A cable from a second control pulls on the lock lever of a prosthetic elbow. This end fitting joins the cable to the lever. Distances are from its pivot.

- Lever: steel strip, 1.5 mm thick and 7.5 mm wide, with a 3 mm hole in its middle. It swings by 9°, and the fitting turns on it so as to keep in line with the cable.
- The pivot is an M2.5 × 5 round-head screw, put in from one side.
- The cable ends in a brass adjuster with an M3 thread 8.5 mm long. It is screwed in about 6.6 mm and needs some travel either way.
- Pull: about 25 N, but up to about 90 N if the control is pressed while the lock is too loaded to open.
- It lies outside the forearm, under a sleeve, so it should be small and smooth.
- 300 a year.

Even at 90 N strength settles little: the pivot screw, loaded in shear on both sides of the lever, sees about 15 MPa. The sizes come from the threads and the lever. The body is turned from 303 stainless, with a 6.5 mm round nose that won't snag cloth.

A 2 mm slot straddles the lever with 0.25 mm on each side. It reaches 4.8 mm past the pivot. The lever's edge is at 3.75 mm, so the fitting can turn freely.

Flats 5.2 mm apart give the screw's head a seat and leave two cheeks of 1.6 mm. Both are tapped M2.5, about three and a half turns each, so the pivot needs no nut.

Behind the head the barrel narrows to 5.3 mm and ends at 17.5 mm. It is tapped M3 for 8 mm, which leaves the adjuster 1.4 mm to go further in. The tapping drill runs on into the slot, so the tap has room for its point and chips.

CAD program (CadQuery, mm):

```python
"""Clevis. Its pin is at the origin and its barrel runs along z."""

import math
import cadquery as cq

CLEVIS_D, CLEVIS_HEAD, CLEVIS_BARREL_D, CLEVIS_END = 6.5, 5.5, 5.3, 17.5
CLEVIS_FLATS, CLEVIS_SLOT, CLEVIS_GAP, CLEVIS_TAP = 5.2, 4.8, 2, 8
PITCH = {2: 0.4, 2.5: 0.45, 3: 0.5, 4: 0.7, 5: 0.8}


def tan(degrees):
    return math.tan(math.radians(degrees))


def spun(outline):
    """A turned body about z from its half section of (radius, z) points."""
    return cq.Workplane("XZ").polyline(outline).close().revolve(360, (0, 0), (0, 1))


def tapped_hole(thread, depth, drilled=0):
    """A blind thread from z = 0 down, with the drill's run-on."""
    core, floor = (thread - PITCH[thread]) / 2, -(drilled or depth + 3 * PITCH[thread])
    return spun([(0, 0), (thread / 2, 0), (thread / 2, -depth), (core, -depth), (core, floor), (0, floor - core * tan(31))])


ball = CLEVIS_D / 2
clevis = (
    cq.Workplane("XZ")
    .moveTo(0, -ball)
    .threePointArc((ball * math.sqrt(0.5), -ball * math.sqrt(0.5)), (ball, 0))
    .lineTo(ball, CLEVIS_HEAD)
    .lineTo(CLEVIS_BARREL_D / 2, CLEVIS_HEAD + (CLEVIS_D - CLEVIS_BARREL_D) / 2)
    .lineTo(CLEVIS_BARREL_D / 2, CLEVIS_END - 0.3)
    .lineTo(CLEVIS_BARREL_D / 2 - 0.3, CLEVIS_END)
    .lineTo(0, CLEVIS_END)
    .close()
    .revolve(360, (0, 0), (0, 1))
)

slot_top = cq.Workplane("XY", origin=(0, 0, CLEVIS_SLOT))
slot = slot_top.rect(2 * CLEVIS_D, CLEVIS_GAP).extrude(-10)
flats = slot_top.rarray(1, CLEVIS_FLATS + 2, 1, 2).rect(2 * CLEVIS_D, 2).extrude(-10)
pin_hole = cq.Workplane("XZ").circle(1.25).extrude(CLEVIS_D / 2, both=True)
tap = tapped_hole(3, CLEVIS_TAP, CLEVIS_END - CLEVIS_SLOT).translate((0, 0, CLEVIS_END))

result = clevis.cut(slot).cut(flats).cut(pin_hole).cut(tap)
```
